A robot's harness of up to sixteen leads, 5 to 14 mm thick, is clamped at five places, and one part should serve them all, 750 a year. It holds a slit rubber grommet of 76 × 76 × 19 mm with 9 mm corners; every seat is flat, with two M6 threads 160 mm apart and centred on the bundle, and the leads already have their plugs on when they are laid in from one side. At one of the seats a fixed tube, 110 mm outside and concentric with the bundle, ends level with the seat while the clamp turns above it, so the two must not touch; the pull on the harness is up to 250 N, in oily air.

The leads can't be threaded through a closed hole with their plugs on, so this is a frame with one side open. A 36 mm slot leads into the 76 mm window; each lead goes in sideways, and the grommet follows.

I mill it from 6061-T6 bar in two set-ups. A moulded part would need a tool, and its open frame would spread more under the squeezed rubber. The frame is 104 × 184 mm, which leaves 14 mm of metal beside the window.

It is 24 mm thick: 19 mm for the grommet, 2 mm for a lip that it rests on and 3 mm for a round recess underneath, 118 mm across. The recess clears the tube by 4 mm all round and 3 mm endwise. It is cut into every yoke, so there is only one kind to stock. The frame then rests on its two ends, right where the two 6.6 mm screw holes are, 80 mm either side of the middle. M6 × 30 screws reach 6 mm into the threads of each seat, which is enough in iron or steel.

In a plain window, no smaller than the rubber and open at both ends, only friction would keep the grommet from sliding out along the leads under the 250 N, and in oily air that can't be relied on. So the lip above the recess reaches 3 mm under the grommet all round except at the slot. The recess keeps its 3 mm, because the seat at the tube is left as cast and can stand more than 1 mm low. On top, two zinc-plated steel strips of 76 × 16 × 2 mm lap 3 mm over the grommet's edges at the two ends of the window. They are screwed on once the grommet is in, each with two M4 × 8 screws into threads in the frame. The strips lap less of the rubber than the lip does, about 400 mm² in all, and there the full 250 N presses on it with only 0.6 N/mm².

The grommet's ways close on leads of 9 to 14 mm, so a 5 mm lead lies loose in its way. It needs a slit rubber sleeve, 5 mm inside and 10 mm outside, where it is clamped.

The model, in CadQuery:

```python
"""Harness yoke."""

import math
import cadquery as cq

PITCH = 0.7  # M4
TAP_DRILL = 3.3  # M4
CLEAR = 6.6  # M6
DRILL_POINT = 118

YOKE_SCREWS = [(0, -80), (0, 80)]
YOKE_WINDOW = 76
YOKE, YOKE_T, YOKE_RECESS = (104, 184, 12), 24, 3  # the frame stands on its seat at z = 0
YOKE_LIP_T, YOKE_LIP = 2, 3  # the lip's thickness, and its reach under the grommet
YOKE_STRIP_SCREWS = [(-28, -44), (-28, 44), (28, -44), (28, 44)]  # for the two strips that hold the grommet down


def pocket(length, width, radius, depth, x=0):
    """What a pocket with rounded corners takes away, down from the top face."""
    return (
        cq.Workplane("XY", origin=(x, 0, YOKE_T))
        .rect(length, width)
        .extrude(-depth)
        .edges("|Z")
        .fillet(radius)
    )


def tapped(size, length):
    """What a blind tapped hole takes away, down from z = 0."""
    r, pilot, floor = size / 2, TAP_DRILL / 2, -(length + 3 * PITCH)
    tip = floor - pilot / math.tan(math.radians(DRILL_POINT / 2))
    return (
        cq.Workplane("XZ")
        .polyline([(0, 0), (r, 0), (r, -length), (pilot, -length), (pilot, floor), (0, tip)])
        .close()
        .revolve(360, (0, 0, 0), (0, 1, 0))
    )


length, width, radius = YOKE
piece = (
    cq.Workplane("XY")
    .rect(length, width)
    .extrude(YOKE_T)
    .edges("|Z")
    .fillet(radius)
)

# grommet window
piece = piece.cut(pocket(YOKE_WINDOW, YOKE_WINDOW, 9, YOKE_T - YOKE_RECESS - YOKE_LIP_T))

# opening in the lip
opening = YOKE_WINDOW - 2 * YOKE_LIP
piece = piece.cut(pocket(opening, opening, 9 - YOKE_LIP, YOKE_T - YOKE_RECESS + 0.5))

# way in
piece = piece.cut(pocket(40, 36, 9, YOKE_T - YOKE_RECESS + 0.5, x=-45))

# room for the tube
piece = piece.cut(cq.Workplane("XY").circle(118 / 2).extrude(YOKE_RECESS))

# screw holes
piece = piece.cut(
    cq.Workplane("XY", origin=(0, 0, -1))
    .pushPoints(YOKE_SCREWS)
    .circle(CLEAR / 2)
    .extrude(YOKE_T + 2)
)

# strip screws
strip_screw = tapped(4, 8)
for x, y in YOKE_STRIP_SCREWS:
    piece = piece.cut(strip_screw.translate((x, y, YOKE_T)))

result = piece
```
